A flat lid of 2 mm sheet closes the wiring room in the robot's camera head. The joint must keep out rain and hose water, and be opened for service.

Origin on the pan axis. Lid and housing share one outline: flat at x = -34, sides at y = ±36, and a half round of 36 mm radius about x = 27. The housing's rim is 2.5 mm wide, but 10 mm along the flat end, and a 9 mm boss stands inside the rim round the far screw. Three M3 screws in blind threads hold the lid, at (-29, 30), (-29, -30) and (58.5, 0).

Design the seal between them. 25 a year.

With three screws and a 2 mm lid, the seal must close under a light, uneven load. Soft foam sheet does that better than a cord, and the 2.5 mm rim has no room for a groove anyway. I choose EPDM, which stands weather.

Solid rubber, 1 mm thick and squeezed to 0.8, would leak between the screws. A fifth of squeeze takes about 1 MPa, or 2.5 N per mm of rim. Over the 92 mm from a side screw to the far one, half the lid's width (I = 36 x 2³ / 12 = 24 mm⁴) would bow by about 1.4 mm under that, and there is only 0.2 mm of squeeze to lose. So the sheet is soft closed-cell EPDM foam, 2 mm thick and squeezed to 1.3. That takes about 0.05 MPa, and the lid then bows by only 0.07 mm. Each screw goes in 1.4 turns past first touch, in threadlocker; an M3x8 still has 4.7 mm of thread.

The outside follows the lid. A strip as narrow as the rim would be awkward to lay and would miss the far screw, so the band is 8.5 mm wide along the sides and the round end, and 10 mm at the flat end. At the far screw it covers the boss to within 0.5 mm and leaves 2.3 mm of foam between hole and room.

The screw holes are 3.4 mm. All of it is flat outline, so a computer-guided knife cuts it from sheet, with no die or mould.

The model, in build123d:

```python
"""Base gasket."""

from build123d import *

CUT = Mode.SUBTRACT
CLEARANCE = {2.5: 2.9, 3: 3.4, 4: 4.5, 5: 5.5, 6: 6.6, 8: 9}
SHEET_GASKET = 2  # soft closed-cell EPDM foam, squeezed to 1.3
HEAD_HALF_DEPTH = 36
UPRIGHT_X = (-74, -34)
BASE_END = 27
BASE_LID_SCREWS = [(-29, 30), (-29, -30), (BASE_END + 31.5, 0)]


def span(x0, x1, y0, y1, radius=0, mode=Mode.ADD):
    """A rectangle from its edges."""
    with Locations(((x0 + x1) / 2, (y0 + y1) / 2)):
        if radius:
            RectangleRounded(abs(x1 - x0), abs(y1 - y0), radius, mode=mode)
        else:
            Rectangle(abs(x1 - x0), abs(y1 - y0), mode=mode)


def discs(points, diameter, mode=Mode.ADD):
    with Locations(*points):
        Circle(diameter / 2, mode=mode)


def base_plan(inset=0, start=UPRIGHT_X[1], end=BASE_END):
    r = HEAD_HALF_DEPTH - inset
    discs([(end, 0)], 2 * r)
    span(start, end, -r, r)


with BuildPart() as gasket:
    with BuildSketch() as window:
        base_plan(8.5, UPRIGHT_X[1] + 10)
    with BuildSketch() as face:
        base_plan()
        add(window.sketch, mode=CUT)
        discs(BASE_LID_SCREWS, CLEARANCE[3], CUT)
    extrude(face.sketch, SHEET_GASKET)

result = gasket.part
```
